- Four lifting frames let a fork truck carry a 970 kg robot arm. This part joins one frame to the arm's body.
- Arm side: an upright flat pad on an iron casting, 104 mm wide and 60 mm high. It may be tapped up to 29 mm deep.
- Frame side: one upright steel web, 19 mm thick and 52 mm high, is welded to the middle of the outer face and stands out from it.
- The tine lifts the web 222 mm out from the pad.
- Worst case: two frames carry everything, 4.8 kN each.
- The frames come off with ordinary tools.
- Four per arm, 160 a year. Used outdoors and in workshops.

Lifting 4.8 kN at 222 mm gives 1.07 kNm, which presses the foot's top edge against the pad and pulls its lower part away. The screws therefore belong low down.

I put two M16 screws 11 mm below the middle, so they act 41 mm below the top edge. Each then pulls about 13 kN, well within an M16. They stand 32 mm either side of the web's middle, which leaves room for the heads and a socket.

Between web and screw the plate bends: 13 kN × 22.5 mm is about 290 Nm. On a section 60 × 19.05 mm that is about 80 MPa, a safe figure for lifting gear in S355. The thickness also matches the web, so one sheet serves both.

The outline simply follows the pad, 104 × 60 mm with 4 mm corners. It is laser-cut, and the two 17.5 mm holes are drilled in a jig.

The model, in CadQuery:

```python
"""Fork foot, drawn lying flat: z = 0 is the face on the arm's pad, z points out toward the web, and y is up."""

import cadquery as cq


def grid(xs, ys):
    return [(x, y) for x in xs for y in ys]


def row(count, pitch, middle=0):
    return [middle + pitch * (k - (count - 1) / 2) for k in range(count)]


CLEAR = {4: 4.5, 5: 5.5, 6: 6.6, 8: 9, 10: 11, 12: 13.5, 16: 17.5, 20: 22}  # ISO 273
PLATE_L = 19.05
FORK_FOOT = (104, 60, 4)
FORK_SCREWS = grid(row(2, 64), [-11])

wide, long, radius = FORK_FOOT

foot = (
    cq.Workplane("XY")
    .box(wide, long, PLATE_L, centered=(True, True, False))
    .edges("|Z")
    .fillet(radius)
)
foot = foot.cut(
    cq.Workplane("XY").pushPoints(FORK_SCREWS).circle(CLEAR[16] / 2).extrude(PLATE_L)
)

result = foot
```
